- Roof of a toy tank's turret; wet gel beads are poured in through it.
- Datum: floor under the tank's middle; x to tail, z up, mm.
- Turret bowl: meets it at z 81, an oval from x -28 to 83, 76.6 wide, hollow posts at (-8, ±23), (72.5, ±16).
- Bottle spout: 18 across, at x 37.
- Cap: its socket, 23.4 across, drops round x 37 to z 108.3; a springy tongue in front has a bead inside, at z 106.7, that must hold the cap shut. Knuckle 14 wide on a 22 mm long, 2 mm pin at x 55, z 106, with a rubber ring of 1 mm cord at each end. It opens 170 degrees and must stay where it is put.
- Barrel housing: 19.4 wide on z 80, through the front; its root, 13 wide, rises to z 95 at x -31 to -18.
- Bead hopper: trimmed to the roof, which holds it down.
- Side panels: studs 2 across at (30, ±32), (48, ±31).
- Trim bars: 5.4 wide, y ±15.7, seat z 93.1, studs x -17.5, -11.
- 100,000 a year.

One ABS moulding, pulled upward from the rim at z 81, gives the egg shape, the filling neck and the hinge together. Only the hinge pin's holes need slides, two of them.

The neck is 20.5 mm inside at its mouth, so the spout enters with room, and about 23.2 mm outside for the cap's socket. A ridge of 0.25 mm on its front gives the tongue its snap. It is an undercut to the upward pull, but needs no slide: its underside slopes at 45 degrees, and the mould must draw the core out of the neck first, so that the wall can give as the ridge slips out. The hinge lugs leave 0.78 mm beside each end of the knuckle. That squeezes the 1 mm rings by a fifth, and their friction holds the cap at any angle; two small stops catch it at 170 degrees.

The skin is 1.3 mm. The window for the barrel housing's root has edges leaning 3.4 degrees, because the mould's halves shut on each other there. All stud holes run vertically, so panels and bars drop on and are heat-staked from inside, with no screws in sight. Four bosses take screws from below.

The model, in FreeCAD:

```python
"""Turret dome."""

import math
import FreeCAD as App
import Part
from FreeCAD import Vector

SIDES = (-1, 1)  # left, right
WALL = 1.3
BORE_DRAFT = 0.6
PILOT = 1.8
BOSS = 4.6
PIN_D = 2
GATE_WELL = 0.6  # so deep a gate is sunk, or given room, where another piece lies close by
STUD_HOLE = 2.25
STUD_HEAD = 3.4
RIM, EGG_X = 81, 30
DOME = [(RIM, -28, 83, 38.3, 2.7), (85, -25.8, 82, 37.8, 2.7), (89, -20.5, 79.6, 36.5, 2.65), (93, -13, 76, 34.2, 2.6), (97, -3.6, 70.8, 30.4, 2.5), (100, 5, 65.2, 25.8, 2.4), (102.5, 15, 58, 19, 2.25), (103.8, 25, 49.5, 11.5, 2)]
FILL_X, FILL_BORE, COLLAR_D, COLLAR_TOP, COLLAR_FOOT_D = 37, 20.6, 23.2, 108.3, 29
HINGE = (55, 106)
HINGE_HALF = 7
HINGE_PIN_L = 22
CAP_OPEN = 170
STRAP_T = 3
RING_GAP = 0.78  # squeezes an O-ring of 1 mm cord at each end of the cap's knuckle
CATCH_HALF = 3.5
CATCH_BEAD = 0.25
CATCH_Z = 1.1
SHIELD = [(-18.5, 6.6), (-14.5, 9), (-8.5, 9.6), (6, 9.2), (9.5, 13), (18.2, 6.4)]
SHIELD_TOP, SHIELD_BEVEL = [(-19, 95.3), (0, 101.8), (19, 104.3)], (1.8, 0.7)  # the bevel's width and depth
TRIM_Y, TRIM_W, TRIM_SEAT, TRIM_STUDS, TRIM_STAKE = 15.7, 5.4, 93.1, (-17.5, -11), 85.5
TRIM = [(-3.5, 96.2), (-20.8, 95.7), (-27, 82.4), (-24.2, 82.4), (-19.2, TRIM_SEAT), (-8.5, TRIM_SEAT), (-3.5, 95)]
LIP = [(-20, 10), (-28.6, 10), (-28.6, 19.5), (-27, 21.2), (-18, 22)]
PANEL_STUDS = [(30, 32), (48, 31)]
PANEL_STAKE = 91
PANEL_LINES = [[(1.8, 19), (2.2, 16.9), (13, 16), (16, 18), (33, 18), (37, 19.6), (45, 19.6), (52.5, 14.5), (54, 12.5)], [(18, 16), (43, 16)]]
PANEL_HOLLOW = [(6.5, 19.2), (9.5, 22.6), (24, 22.3), (24, 20.8), (21.5, 19.4)]
DOME_SCREWS = [(x, s * y) for x, y in ((-8, 23), (72.5, 16)) for s in SIDES]
BARREL_Z = 80
SHROUD_HALF = 9.7


def polar(r, angle, at=(0, 0)):
    return (at[0] + r * math.cos(math.radians(angle)), at[1] + r * math.sin(math.radians(angle)))


def bearing(a, b):
    return math.degrees(math.atan2(b[1] - a[1], b[0] - a[0]))


def mirrored(half):
    """An outline or a set of spots, completed across y = 0."""
    return [*half, *[(x, -y) for x, y in reversed(half)]]


def sense(points):
    return math.copysign(1, sum(a[0] * b[1] - a[1] * b[0] for a, b in zip(points, points[1:] + points[:1])))


def inset(points, by):
    """An outline moved inward."""
    way, lines, corners = sense(points), [], []
    for a, b in zip(points, points[1:] + points[:1]):
        nx, ny = polar(way, bearing(a, b) + 90)
        lines.append((nx, ny, nx * a[0] + ny * a[1] + by))
    for (a, b, c), (d, e, f) in zip(lines[-1:] + lines, lines):
        corners.append(((c * e - b * f) / (a * e - b * d), (a * f - c * d) / (a * e - b * d)))
    return corners


def polygon(points, z):
    return Part.makePolygon([Vector(x, y, z) for x, y in [*points, points[0]]])


def rect(x0, x1, y0, y1):
    return [(x0, y0), (x1, y0), (x1, y1), (x0, y1)]


def stroke(path, width):
    """A line of even width along a path."""
    ways = [bearing(a, b) for a, b in zip(path, path[1:])]
    bends = [(point, (a + b) / 2, width / 2 / math.cos(math.radians(b - a) / 2)) for point, a, b in zip(path, ways[:1] + ways, ways + ways[-1:])]
    return [polar(r, way + 90, point) for point, way, r in bends] + [polar(r, way - 90, point) for point, way, r in reversed(bends)]


def pad(points, z0, z1, draft=0):
    """An outline drawn at z0 and extruded to z1, narrowing by its draft."""
    if not draft:
        return Part.Face(polygon(points, z0)).extrude(Vector(0, 0, z1 - z0))
    end = inset(points, abs(z1 - z0) * math.tan(math.radians(draft)))
    return Part.makeLoft([polygon(points, z0), polygon(end, z1)], True, True)


def post(spots, d, z0, z1, draft=BORE_DRAFT):
    """Round bosses or holes, d across at z0, narrowing toward z1."""
    height = abs(z1 - z0)
    end = d / 2 - height * math.tan(math.radians(draft))
    return [Part.makeCone(d / 2, end, height, Vector(x, y, z0), Vector(0, 0, math.copysign(1, z1 - z0))) for x, y in spots]


def pilot(spots, z0, z1, d=PILOT):
    """Cored holes in which tapping screws form their threads."""
    return post(spots, d + 0.04, z0, z1) + post(spots, d + 0.6, z0, z0 + math.copysign(0.35, z1 - z0), 45)


def deep_hole(spots, d, z0, z1):
    """Cored holes that are d across at z1, and open by their draft toward z0."""
    return post(spots, d, z1, z0, -BORE_DRAFT)


def engrave(outlines, body, depth):
    """What to cut from the top of a body to sink outlines into it, to an even depth."""
    floor = body.translated(Vector(0, 0, -depth))
    return [pad(o, RIM + 1, 105).cut(floor) for o in outlines]


def side_block(points, y0, y1):
    """A side view of (x, z), extruded from y0 to y1."""
    outline = Part.makePolygon([Vector(x, y0, z) for x, z in [*points, points[0]]])
    return Part.Face(outline).extrude(Vector(0, y1 - y0, 0))


def facets(side, front):
    """A faceted block from its side view and front view."""
    outline = Part.makePolygon([Vector(-120, y, z) for y, z in [*front, front[0]]])
    return side_block(side, -60, 60).common(Part.Face(outline).extrude(Vector(240, 0, 0)))


def across(half):
    """A front view from its right half, which is given from the middle outward."""
    return [*[(-y, z) for y, z in reversed(half)], *half]


def egg_outline(z, front, rear, half, fullness):
    middle, count = max(EGG_X, (front + rear) / 2), 20
    points = []
    for k in range(count):
        c, s = polar(1, 360 * k / count)
        reach = (abs(c) ** fullness + abs(s) ** fullness) ** (1 / fullness)
        c, s = c / reach, s / reach
        points.append(Vector(middle + c * (rear - middle if c > 0 else middle - front), half * s, z))
    curve = Part.BSplineCurve()
    curve.interpolate(Points=points, PeriodicFlag=True, Parameters=[float(k) for k in range(count + 1)])
    return Part.Wire([curve.toShape()])


def egg(wall=0):
    """The skin of the dome, lofted through its rows; with a wall, the room in it."""
    (_, _, rear, half, _), height = DOME[0], DOME[-1][0] - RIM

    def along(x):
        return EGG_X + (x - EGG_X) * (1 - 1.2 * wall / (rear - EGG_X))

    rows = [(RIM + (z - RIM) * (1 - wall / height), along(x0), along(x1), y * (1 - wall / half), n) for z, x0, x1, y, n in DOME]
    if wall:
        z, x0, x1, y, n = rows[0]
        rows[0] = (z - 0.3, x0, x1, y, n)
    return Part.makeLoft([egg_outline(*row) for row in rows], True, False, False, 8)


def shroud_way():
    """The shroud's way through the front of the dome."""
    z, half = BARREL_Z, SHROUD_HALF + 0.15
    front = [(5.5, z + 6.55), (half, z + 2.3), (half + 0.05, z - 1)]
    end = front[-1][1]
    return facets([(-36, end), (-34, 2 * front[0][1] - end), (-16, 2 * front[0][1] - end), (-15.7, end)], across(front))


def root_way():
    """The dome's window for the shroud's root block. Its edges lean 3.4 degrees, since the mould's halves shut on them."""
    return facets([(-36, RIM - 1), (-34, 100), (-17.9, 100), (-16.7, RIM - 1)], across([(6, 100), (7.2, RIM - 1)]))


def shield_outline(z):
    """The shield's plan at z. It narrows by 5 degrees from z = 88 up, with a round in each of its two hollow corners."""
    points, by = mirrored(SHIELD), (z - 88) * math.tan(math.radians(5))
    corners, edges = inset(points, by), []
    last = Vector(*corners[-1], z)
    for k, corner in enumerate(corners):
        start = end = Vector(*corner, z)
        if k in (3, 8):
            ways = (bearing(points[k - 1], points[k]) - 90, bearing(points[k], corner), bearing(points[k], points[k + 1]) - 90)
            start, middle, end = [Vector(*polar(by, way, points[k]), z) for way in ways]
        edges.append(Part.LineSegment(last, start).toShape())
        if k in (3, 8):
            edges.append(Part.Arc(start, middle, end).toShape())
        last = end
    return Part.Wire(edges)


def shield(wall=0):
    a, b, c = [Vector(x, -15, z - wall) for x, z in SHIELD_TOP]
    foot_a, foot_c = Vector(a.x, -15, 88), Vector(c.x, -15, 88)
    crest = [Part.Arc(a, b, c), Part.LineSegment(c, foot_c), Part.LineSegment(foot_c, foot_a), Part.LineSegment(foot_a, a)]
    plate = Part.Face(Part.Wire([line.toShape() for line in crest])).extrude(Vector(0, 30, 0))
    if wall:
        plan = mirrored([(SHIELD[0][0] + 1, SHIELD[0][1]), *SHIELD[1:3], (4, SHIELD[3][1])])
        return plate.common(pad(inset(plan, wall), 88, 106, 5))
    plate = plate.common(Part.makeLoft([shield_outline(89), shield_outline(106)], True, True))
    # the top goes first in the shell, so that the bevel's width is laid on it
    top = [f for f in plate.Faces if isinstance(f.Surface, Part.Cylinder)][0]
    plate = Part.Solid(Part.Shell([top] + [f for f in plate.Faces if not f.isSame(top)]))
    return plate.makeChamfer(*SHIELD_BEVEL, plate.Faces[0].Edges)


def catch_bead(r, z):
    """A bead from z up, on the front of a round wall about the origin; it points outward."""
    crest, back = r + CATCH_BEAD, r - 0.3
    bead = Part.makeCone(back, crest, CATCH_BEAD + 0.3, Vector(0, 0, z - 0.3)).multiFuse([
        Part.makeCylinder(crest, 0.5 - CATCH_BEAD, Vector(0, 0, z + CATCH_BEAD)),
        Part.makeCone(crest, back, 0.6, Vector(0, 0, z + 0.5)),
    ])
    return bead.common(pad(rect(-2 * r, 0, 0.5 - CATCH_HALF, CATCH_HALF - 0.5), z - 1, z + 2))


def trim_pocket():
    """The room that the right trim bar takes, and all above it."""
    outline = [(-3.4, 99), (-30, 99), (-30, TRIM[3][1]), *TRIM[3:-1], (-3.4, TRIM[-1][1])]
    return side_block(outline, TRIM_Y - TRIM_W / 2 - 0.1, TRIM_Y + TRIM_W / 2 + 0.1)


skin, fill, (hx, hz) = egg(), [(FILL_X, 0)], HINGE
trim_studs, panel_studs, cheek = mirrored([(x, TRIM_Y) for x in TRIM_STUDS]), mirrored(PANEL_STUDS), HINGE_HALF + RING_GAP
stop_x, stop_z = polar(STRAP_T, 90 - CAP_OPEN, polar(3.6, 180 - CAP_OPEN, HINGE))
lug = facets([(hx - 3.3, 101.5), (hx - 2.9, hz + 1.3), (hx - 1.3, hz + 2.9), (hx + 1.3, hz + 2.9), (hx + 2.9, hz + 1.3), (hx + 3.3, 101.5)], [(cheek - 0.05, 101.5), (cheek + 0.05, 110), (HINGE_PIN_L / 2 - 0.1, 110), (HINGE_PIN_L / 2 + 0.1, 101.5)])

inside = post(DOME_SCREWS, BOSS + 0.3, 97, RIM)
for s in SIDES:
    inside.append(pad(rect(-13.5, -2, s * (TRIM_Y - 3.9), s * (TRIM_Y + 3.9)), 98, TRIM_SEAT - 1.4, 2))
    inside.append(pad(rect(-28, -22.3, s * (TRIM_Y - 3.9), s * (TRIM_Y + 3.9)), 88, RIM - 1, 2))
inside += post(trim_studs, BOSS, TRIM_SEAT, TRIM_STAKE)
inside += post(panel_studs, BOSS - 0.2, 97, PANEL_STAKE)
room = egg(WALL).fuse(shield(WALL)).cut(inside)

dome = skin
for s in SIDES:
    dome = dome.cut(engrave([[(x, s * y) for x, y in PANEL_HOLLOW], *[stroke([(x, s * y) for x, y in line], 0.6) for line in PANEL_LINES]], skin, 0.3))

added = [Part.Face(egg_outline(RIM, DOME[0][1] - 0.7, DOME[0][2] + 0.7, DOME[0][3] + 0.7, DOME[0][4])).extrude(Vector(0, 0, 1.3))]
for s in SIDES:
    added.append(pad([(x, s * y) for x, y in LIP], RIM, TRIM[3][1]))
added += [shield(), lug, lug.mirror(Vector(0, 0, 0), Vector(0, 1, 0))]
added += post(trim_studs, BOSS, 86.8, TRIM_SEAT)
added += post(fill, COLLAR_FOOT_D + 1, 102.2, 104.4, 15)
added += post(fill, COLLAR_D + 0.1, 103, COLLAR_TOP)
added.append(catch_bead(COLLAR_D / 2, CATCH_Z).translated(Vector(FILL_X, 0, hz)))
added += post([(20, 0)], 3.6, 102.3, 103.9, 15)  # mock rivet, with a sunk centre
for s in SIDES:
    added.append(pad(rect(stop_x, stop_x + 1.3, s * 3.5, s * (cheek + 0.3)), 101.5, stop_z))  # the open cap lies on these
    added.append(pad([(66, s * 4), (80, s * 4), (78, s * 10), (66, s * 13)], 86, 93.5, 14))  # rear hatches
dome = dome.multiFuse(added).cut(room)

cuts = post([(20, 0)], 1.7, 103.9, 103.4, 25)
cuts += deep_hole(fill, FILL_BORE - 0.1, 99, COLLAR_TOP)
hinge_pin_way = Part.makeCylinder((PIN_D - 0.05) / 2, 2 * HINGE_PIN_L, Vector(hx, -HINGE_PIN_L, hz), Vector(0, 1, 0))
cuts += [shroud_way(), root_way(), hinge_pin_way, trim_pocket(), trim_pocket().mirror(Vector(0, 0, 0), Vector(0, 1, 0))]
for s in SIDES:  # room for the gate under each trim bar's foot
    cuts.append(pad(rect(TRIM[2][0] + 0.3, TRIM[3][0] - 0.3, s * (TRIM_Y - 1.5), s * (TRIM_Y + 1.5)), TRIM[3][1], TRIM[3][1] - GATE_WELL, 5))
cuts += post(trim_studs, STUD_HOLE, TRIM_SEAT, TRIM_STAKE)
cuts += post(panel_studs, STUD_HOLE + 0.05, 99, PANEL_STAKE)
cuts += post(panel_studs, STUD_HEAD + 0.4, PANEL_STAKE - 2, PANEL_STAKE)
cuts += pilot(DOME_SCREWS, RIM, RIM + 7.2)

result = dome.cut(cuts).removeSplitter()
Part.show(result)
```
